- Job: the pad under each leg of a hand stamp. It keeps the stamp from slipping on a desk or marking it.
- Datum: centre of the leg's underside, which must stand 1.8 mm above the desk.
- Leg: 6.8 x 30 mm with bowed long sides. Its floor is 1.6 mm thick and has two 2 mm holes, 6.9 mm each way from the centre along the leg, countersunk underneath. Above the floor the leg is hollow.
- Moving neighbour: at the end of each stroke a rounded arm, 3 x 6.4 mm, comes down through the middle of the floor to 0.5 mm below the datum. It must not touch.
- Load: up to 60 N for a moment.
- Indoors, 10 to 35 °C.
- 400,000 a year, two to a stamp.

Grip without marks calls for a soft material, so the foot is moulded in TPE. It is 1.8 mm thick, follows the leg's outline with a lip of 0.2 mm all round, and has its lower edge rounded to 1 mm.

A well of 3.6 x 7.2 mm in the top makes room for the arm. Its floor is 0.9 mm thick, which leaves 0.4 mm under the arm at its lowest.

Two 2 mm pegs fill the leg's holes. Beyond the 1.6 mm floor each swells to 2.4 mm and then tapers to a narrow tip, so it finds the hole, pushes through and stays. The barb is only 0.2 mm a side and sloped, so the soft peg strips out of a plain two-plate mould without slides.

CAD program (FreeCAD, mm):

```python
"""Foot. Its underside is at z = 0; the datum, the centre of the leg's underside, is at z = FOOT_T."""

import math

import FreeCAD as App
import Part
from FreeCAD import Vector

WALL = 1.6
ROOT_R = 0.5
FOOT_T = 1.8
FOOT_LIP = 0.2
FOOT_EDGE = 1
PEG_D, PEG_Y, PEG_H, PEG_BARB = 2, 6.9, 3.2, 0.2
WELL_T, WELL_W, WELL_Z = 3.6, 7.2, 0.9  # room for the arm at the end of the stroke
LEG_T = 6.8
LEG_W = 30
LEG_BULGE = 2.3
LEG_EDGE = 1


def cushion(length, width, end_bulge, side_bulge, corner, thickness):
    """A plate with an outline of four arcs with round corners."""
    x, y = length / 2 - end_bulge, width / 2 - side_bulge
    outline = Part.Wire([
        Part.Arc(Vector(-x, -y, 0), Vector(0, -width / 2, 0), Vector(x, -y, 0)).toShape(),
        Part.Arc(Vector(x, -y, 0), Vector(length / 2, 0, 0), Vector(x, y, 0)).toShape(),
        Part.Arc(Vector(x, y, 0), Vector(0, width / 2, 0), Vector(-x, y, 0)).toShape(),
        Part.Arc(Vector(-x, y, 0), Vector(-length / 2, 0, 0), Vector(-x, -y, 0)).toShape(),
    ])
    plate = Part.Face(outline).extrude(Vector(0, 0, thickness))
    upright = [e for e in plate.Edges if e.BoundBox.ZLength > thickness / 2]
    return plate.makeFillet(corner, upright)


def leg_plate(thickness, grow=0):
    return cushion(LEG_T + 2 * grow, LEG_W + 2 * grow, LEG_BULGE, 0.2, LEG_EDGE + grow, thickness)


def rounded_rect(length, width, radius, z):
    x, y = length / 2 - radius, width / 2 - radius
    arcs = [
        Part.makeCircle(radius, Vector(cx, cy, z), Vector(0, 0, 1), 90 * i, 90 * (i + 1))
        for i, (cx, cy) in enumerate([(x, y), (-x, y), (-x, -y), (x, -y)])
    ]
    edges = []
    for i, arc in enumerate(arcs):
        following = arcs[(i + 1) % 4]
        edges += [arc, Part.makeLine(arc.Vertexes[-1].Point, following.Vertexes[0].Point)]
    return Part.Wire(edges)


r = PEG_D / 2
foot = leg_plate(FOOT_T, FOOT_LIP)
foot = foot.makeFillet(FOOT_EDGE, [e for e in foot.Edges if e.BoundBox.ZMax < FOOT_T / 2])

# The walls of the well lean in by 3 degrees towards its floor
inset = (FOOT_T - WELL_Z) * math.tan(math.radians(3))
well = Part.makeLoft(
    [
        rounded_rect(WELL_T - 2 * inset, WELL_W - 2 * inset, ROOT_R - inset, WELL_Z),
        rounded_rect(WELL_T, WELL_W, ROOT_R, FOOT_T),
    ],
    True,
    True,
)
foot = foot.cut(well)

# Two pegs with a low, sloped barb that pops through the floor of the leg
profile = [(0, 0), (r, 0), (r, WALL), (r + PEG_BARB, WALL + 2 * PEG_BARB), (r - PEG_BARB, PEG_H), (0, PEG_H), (0, 0)]
peg = Part.Face(Part.makePolygon([Vector(x, PEG_Y, FOOT_T + z) for x, z in profile]))
peg = peg.revolve(Vector(0, PEG_Y, FOOT_T), Vector(0, 0, 1), 360)
foot = foot.fuse(peg).fuse(peg.mirror(Vector(0, 0, 0), Vector(0, 1, 0)))

result = foot
Part.show(result)
```
